When a winch lowers its load, this plate must move along the worm's axis and clamp a friction disc. A hub on the worm drives it through two 12.7 mm balls, which run at 30 mm radius in two opposite tracks of the hub, each level, 4.5 mm deep and 55° long. At rest the plate's face stands 3.7 mm from the hub's. The hub's 24.7 mm pilot centres the plate.

On the far side lies the disc, 96 mm outside and 25 mm inside. The plate must advance 1.2 mm within a third of a turn of the hub, then carry up to 30 kN and 95 N m. The rope can be wound either way, which reverses the lowering direction; the fitter chooses at assembly and must be able to see which setting is which. It runs in oil. Yearly volume is 300.

Balls under this load need a hard track, so the plate is 16MnCr5, turned, milled, case-hardened and ground. It matches the disc at 96 mm and is 10 mm thick.

Four ramps are cut at 30 mm radius. One opposite pair rises clockwise, the other anticlockwise, and one or two dimples mark them. Each ramp starts 4.5 mm deep, which gives the 3.7 mm gap, and rises 1.2 mm over 55°. The balls roll as far along the hub's tracks, so full rise takes 110° of the hub.

That is 1.2/1.92 = 0.63 mm per radian. The disc's drag, at friction 0.1 and a mean radius of 40 mm, acts at 4 mm, so the balls climb to the end.

A recess 66 mm wide and 1 mm deep keeps the rubbing on the outer ring. Under the deepest track 4.5 mm of steel remains.

CAD program (FreeCAD, mm):

```python
"""Cam plate."""

from math import cos, radians, sin
import FreeCAD as App
import Part
from FreeCAD import Vector

IN = 25.4
EDGE = 0.8
DISC_D = 96
PILOT_D = 25
CAM_T = 10
CAM_RECESS = (66, 1)  # keeps the rubbing ring far out
BRAKE_BALL, RAMP_R, RAMP_DEPTH, RAMP_RISE, RAMP_ARC = 0.5 * IN, 30, 4.5, 1.2, 55
RAMPS = [(0, RAMP_ARC), (180, RAMP_ARC), (90 + RAMP_ARC, -RAMP_ARC), (270 + RAMP_ARC, -RAMP_ARC)]  # deep end and rising arc: overwound pair, underwound pair
MARK_D, MARK_DEPTH = 3, 0.4
MARKS = [(19 * cos(radians(a)), 19 * sin(radians(a))) for a in (28, 208, 110, 126, 290, 306)]  # one dimple by the first pair, two by the second


def spin(points):
    """Revolves a half section of (radius, height) about z."""
    section = [Vector(r, 0, h) for r, h in points]
    face = Part.Face(Part.makePolygon(section + section[:1]))
    return face.revolve(Vector(0, 0, 0), Vector(0, 0, 1), 360)


def drill(d, depth):
    """A drilled hole with its point, down from the origin."""
    return spin([(0, 1), (d / 2, 1), (d / 2, -depth), (0, -depth - 0.3 * d)])


def broken(r, z0, z1, edge=EDGE):
    """A turned diameter from z0 up to z1, with both edges chamfered; a negative edge gives a bore's."""
    return [(r - edge, z0), (r, z0 + abs(edge)), (r, z1 - abs(edge)), (r - edge, z1)]


def tracks(body, face, arcs, rise):
    """Cuts ball tracks in a face that looks up."""
    z = face + BRAKE_BALL / 2 - RAMP_DEPTH
    arc = Part.makeHelix(rise * 360 / RAMP_ARC, rise, RAMP_R)
    arc.translate(Vector(0, 0, z))
    path = arc.Edges[0]
    first, last = path.FirstParameter, path.LastParameter
    profile = Part.Wire(Part.makeCircle(BRAKE_BALL / 2, path.valueAt(first), path.tangentAt(first)))
    tools = [arc.makePipeShell([profile], True, True)]
    for end in (path.valueAt(first), path.valueAt(last)):
        tools.append(Part.makeSphere(BRAKE_BALL / 2 + 0.02, end))
    for start, turn in arcs:
        for tool in tools:
            if turn < 0:
                tool = tool.mirror(Vector(0, 0, 0), Vector(0, 1, 0))
            body = body.cut(tool.rotated(Vector(0, 0, 0), Vector(0, 0, 1), start))
    return body


def cam_blank():
    floor = CAM_RECESS[1] - CAM_T
    return spin(broken(DISC_D / 2, -CAM_T, 0) + broken(PILOT_D / 2, floor, 0, -EDGE)[::-1] + [(CAM_RECESS[0] / 2, floor), (CAM_RECESS[0] / 2, -CAM_T)])


cam = tracks(cam_blank(), 0, RAMPS, RAMP_RISE)
for x, y in MARKS:
    cam = cam.cut(drill(MARK_D, MARK_DEPTH).translated(Vector(x, y, 0)))

result = cam
Part.show(result)
```
